Each tail fin of our blimp has a flap on two hinges, and I would like every hinge to be made from two identical pieces. That makes 144 pieces a year.

The fin's rear post and the flap's leading tube are both 12 mm anodised aluminium, parallel, with centres 26 mm apart. The post must be gripped. It has a 3.1 mm hole at the middle of each hinge, square to the fin's plane. The flap's tube must turn freely by 45 degrees either way, without grease, in dust and dew.

The lower hinge sits between two collars on the flap's tube, 18.6 mm apart, and takes the flap's weight of 3 N endwise. The worst side load is 20 N, when someone holds the flap against a stalled servo. The pieces must go on from the sides, since both tubes are already in closed frames.

Two halves that meet in the fin's plane can close round tubes whose ends are out of reach. PA12 runs dry on anodised aluminium, and 20 N over 12 x 18 mm is only 0.09 MPa. Sintering from powder gives both seats in one step, without a mould.

The piece is 18 mm wide, which leaves 0.6 mm in all between the collars. The post's seat is 12 mm, the size of the tube. The flap's is 12.6 mm, so that it turns.

A 0.6 mm slit between the halves lets the screws draw the post's seat tight. It ends 2.8 mm short of the flap's bore. There the halves touch, and tightening does not squeeze the running fit.

One M3 bolt goes through the post's hole and stops the hinge from sliding or turning. The second clamps midway between the tubes, with about 5 mm of nylon on either side of its hole.

The part in CadQuery (millimetres):

```python
"""Hinge half. Two halves clamp the post, are pinned through it, and let the flap's tube turn."""

import cadquery as cq

TUBE_D = 12
POST_X = -26
HINGE_W = 18
HINGE_WALL = 3
HINGE_PLAY = 0.3
M3_CLEAR = 3.4
HINGE_SCREWS = (POST_X / 2, POST_X)

outer_r = TUBE_D / 2 + HINGE_WALL

half = (
    cq.Workplane("XZ")
    .moveTo(POST_X - outer_r, 0)
    .lineTo(POST_X - outer_r, outer_r - HINGE_WALL)
    .tangentArcPoint((POST_X - outer_r + HINGE_WALL, outer_r), relative=False)
    .lineTo(0, outer_r)
    .tangentArcPoint((outer_r, 0), relative=False)
    .close()
    .extrude(HINGE_W / 2, both=True)
)

tube = cq.Workplane("XZ").circle(TUBE_D / 2 + HINGE_PLAY).extrude(HINGE_W, both=True)
post = cq.Workplane("XZ").center(POST_X, 0).circle(TUBE_D / 2).extrude(HINGE_W, both=True)
# the slit that the screw draws shut
slit = cq.Workplane("XZ").center(POST_X, 0).rect(-1.3 * POST_X, 0.6).extrude(HINGE_W, both=True)
screws = (
    cq.Workplane("XY")
    .pushPoints([(x, 0) for x in HINGE_SCREWS])
    .circle(M3_CLEAR / 2)
    .extrude(1.5 * TUBE_D, both=True)
)

result = half.cut(tube).cut(post).cut(slit).cut(screws)
```
